A toy car's wheel needs a rim that holds a rubber tyre and takes the drive from a plastic shaft. Distances are from the tyre's middle plane. The 5.4 mm shaft has flats 3.7 mm apart. It leaves a 7 mm shoulder 14.8 mm inboard and ends 6.3 mm inboard, and its last 3.5 mm narrow by 0.8° a side. Its end has a pilot for a 2 × 8 mm screw with a 3.8 mm head, which may enter at most 6 mm. The tyre's beads are 47.4 mm in bore and 2.6 mm wide, with outer faces 11.7 mm either side of the middle; beyond them the tyre clears 51.3 mm. Farther than 9 mm from the axis, the gearbox reaches to 13.6 mm inboard; nearer the axis, its face is 15.3 mm inboard. The wheel carries 1.1 N, and 0.08 N m when held by hand. Production is 60,000 a year.

The shaft ends well inboard of the middle plane, so the rim needs a long hub and light spokes. I mould it in ABS with most walls about 1.4 mm thick, and up to 2.5 mm in the hub and, the rib apart, in the barrel between the spokes.

Each bead sits on a 48.6 mm seat, which stretches it by 1.2 mm so that it grips. A 51.2 mm lip outside and a rib inside keep it in place. Five spokes join barrel and hub. They are hollow from the car's side, which saves plastic and leaves a closed outer face. But the hollows stop short of the barrel: each spoke's tip is solid for 3.5 mm, and for nearly 5 mm under the rib, which can sink and slows the cooling. The hollows must run 2 mm farther out before the mould is cut.

The hub's bore is 5.38 mm with flats 3.68 mm apart, a 0.02 mm press, straight for 5 mm and then drafted like the shaft. A held wheel loads the flats with a couple of about 80 / 2.6 = 31 N. Over half a flat, 5 × 2 mm, that is 3 MPa on average and about 6 MPa at the flat's edge, where ABS bears some 40 MPa.

The screw clamps a 2.2 mm web against the shaft's end and enters 5.8 mm. The hub stops 0.2 mm short of the shoulder, so the web seats first. Five gussets stiffen the hub.

The part in CadQuery (millimetres):

```python
"""Rim. A barrel with two bead seats, five hollow spokes and a hub that the flats drive; a screw draws its web against the shaft's end."""

from math import cos, pi, radians, sin
import cadquery as cq

DRAFT = 0.6  # degrees, on moulded walls
TYRE_WIDTH = 26
WHEEL_X = 47.5
LIP_R, LIP_WIDTH, SEAT_R, RIM_WALL = 25.6, 1.3, 24.3, 1.4
BEAD_WIDTH, BEAD_RIB = 2.6, 1
STEP_R, STEP_Z = 22, 10
SPOKES, SPOKE_ROOT_R, SPOKE_TIP_WIDTH, SPOKE_TOP, SPOKE_FOOT = 5, 11, 4.6, 11, 4
CUP_R, HUB_BOSS_R, HUB_BOSS_TOP = 7, 3.4, 8
HUB_R, GUSSET, HUB_GAP = 4.2, 1, 0.2
HUB_WEB = 2.2
HUB_WELL = 4.3
SPOKE_PHASE = 5
GEARBOX_X = 22.8
SCREW_D = 2
SHAFT_D, SHAFT_FLATS, SHAFT_SHOULDER, SHAFT_END = 5.4, 3.7, 9.9, 18.4  # the two-flat shaft of TT gear motors
GRIP, RELIEF = 5, 0.8  # pressed seats are straight for this length, then drafted by this angle
PRESS = 0.02  # interference between bore and shaft, on the diameter and across the flats; a wheel goes on and off with about 40 N


def polar(r, angle):
    return r * cos(angle), r * sin(angle)


def two_flats(r, flat):
    """A circle cut to flats at y = +-flat."""
    return cq.Sketch().circle(r).rect(4 * r, 2 * flat, mode="i").clean()


def star_outline(inset):
    """Five tapered spokes round the hub, running out into the barrel."""
    tip_r, tip = SEAT_R - RIM_WALL / 2, SPOKE_TIP_WIDTH / 2 - inset
    corners = []
    for k in range(SPOKES):
        middle = radians(SPOKE_PHASE) + 2 * pi * k / SPOKES
        corners += [polar(tip_r - 2 * inset, middle - tip / tip_r), polar(tip_r - 2 * inset, middle + tip / tip_r), polar(SPOKE_ROOT_R - inset, middle + pi / SPOKES)]
    reach = SPOKE_ROOT_R + 1
    roots = cq.selectors.BoxSelector((-reach, -reach, -1), (reach, reach, 1))
    return cq.Sketch().polygon(corners + corners[:1]).vertices(roots).fillet(1.5 + inset)


def turned(points):
    """A profile of (r, z) points revolved about the axle."""
    return cq.Workplane("XZ").polyline(points).close().revolve(360, (0, 0, 0), (0, 1, 0))


HUB_FOOT = GEARBOX_X + SHAFT_SHOULDER + HUB_GAP - WHEEL_X
HUB_SEAT = GEARBOX_X + SHAFT_END - WHEEL_X

half, bore_r, cup_floor = TYRE_WIDTH / 2, SEAT_R - RIM_WALL, SPOKE_FOOT + RIM_WALL
lip, rib = half - LIP_WIDTH, half - LIP_WIDTH - BEAD_WIDTH
outside = [(LIP_R, half), (LIP_R, lip + 0.1), (SEAT_R, lip), (SEAT_R, rib), (LIP_R, rib - 0.1), (LIP_R, rib - BEAD_RIB + 0.1), (SEAT_R, rib - BEAD_RIB)]
barrel = turned([
    *outside, *[(r, -z) for r, z in reversed(outside)], (bore_r + 0.2, -half), (bore_r, SPOKE_FOOT), (STEP_R, SPOKE_FOOT),
    (STEP_R + 0.1, STEP_Z), (bore_r + 0.2, STEP_Z), (bore_r + 0.5, half),
]).faces(">Z").edges().fillet(0.7)

spoke_plane = cq.Workplane("XY", origin=(0, 0, SPOKE_FOOT))
rim = barrel.union(spoke_plane.placeSketch(star_outline(0)).extrude(SPOKE_TOP - SPOKE_FOOT, taper=2))
rim = rim.cut(spoke_plane.placeSketch(star_outline(RIM_WALL)).extrude(SPOKE_TOP - SPOKE_FOOT - RIM_WALL, taper=2))

# cup and hub
rim = rim.union(turned([(0, HUB_FOOT), (HUB_R, HUB_FOOT), (HUB_R + 0.2, SPOKE_FOOT), (CUP_R + 1, SPOKE_FOOT), (CUP_R + 1.2, SPOKE_TOP - 0.5), (0, SPOKE_TOP - 0.5)]))
# recess round the centre boss
rim = rim.cut(turned([(0, HUB_BOSS_TOP), (HUB_BOSS_R - 0.2, HUB_BOSS_TOP), (HUB_BOSS_R, cup_floor), (CUP_R - 0.4, cup_floor), (CUP_R - 0.2, SPOKE_TOP - 0.6), (CUP_R + 0.4, SPOKE_TOP), (0, SPOKE_TOP)]))

# gussets
gusset = cq.Workplane(cq.Plane(origin=(HUB_R - 0.6, 0, SPOKE_FOOT), xDir=(1, 0, 0), normal=(0, 1, 0))).wedge(
    CUP_R - HUB_R + 1.2, 10, GUSSET, 0, 0.12, 0.7, GUSSET - 0.12, centered=(False, False, True)
)
for k in range(SPOKES):
    rim = rim.union(gusset.rotate((0, 0, 0), (0, 0, 1), SPOKE_PHASE + 360 * k / SPOKES))

seat = two_flats((SHAFT_D - PRESS) / 2, (SHAFT_FLATS - PRESS) / 2)
rim = rim.cut(cq.Workplane("XY", origin=(0, 0, HUB_FOOT)).placeSketch(seat).extrude(GRIP))
rim = rim.cut(cq.Workplane("XY", origin=(0, 0, HUB_FOOT + GRIP)).placeSketch(seat).extrude(HUB_SEAT - HUB_FOOT - GRIP, taper=RELIEF))

# well for the wheel screw
rim = rim.cut(
    cq.Workplane("XY", origin=(0, 0, HUB_SEAT + HUB_WEB))
    .circle(HUB_WELL / 2)
    .extrude(HUB_BOSS_TOP - HUB_SEAT - HUB_WEB, taper=-DRAFT)
)
rim = rim.faces("<Z").workplane(origin=(0, 0, 0)).hole(SCREW_D + 0.3)
rim = rim.newObject(rim.faces("<Z").val().innerWires()[0].Edges()).chamfer(0.3)

result = rim
```
